Twenty-four a year, four to a cabinet: the supports on which an aluminium mounting plate stands off the cabinet's front wall.

From the middle of that wall they sit at ±275 mm across and ±260 mm up and down. The wall is 2.3 mm mild steel, painted outside, and may not be pierced. The plate is 6.35 mm thick and has 6.6 mm holes for M6 x 16 screws, put in from the door side. Its back must be 16 mm from the wall. With all its devices it weighs about 16 kg, and the vehicle shakes a little. The plate comes out for repair, so the supports must stay behind on the wall.

The wall may not be pierced and the support has to stay on it, so it is a post welded to the inside. That asks for the wall's own mild steel, S235.

Its length is the 16 mm distance. An M6 x 16 screw passes 6.35 mm of plate and has 9.6 mm of thread in the post, more than one and a half diameters, without reaching the wall. I run the thread right through, as this is easier to tap than a blind hole.

Each post carries about 4 kg, or 39 N, which is nothing for the steel; the thin wall is the weak side. A diameter of 19.05 mm gives a weld about 60 mm long round the foot and a broad face for the plate. Bright bar already has that diameter, so the lathe only drills, taps and parts off.

CAD program (CadQuery, mm):

```python
"""Panel post."""

import cadquery as cq

POST_D = 19.05
POST_L = 16

d = POST_D
inside = 6
length = POST_L

result = cq.Workplane("XY").circle(d / 2).circle(inside / 2).extrude(length)
```
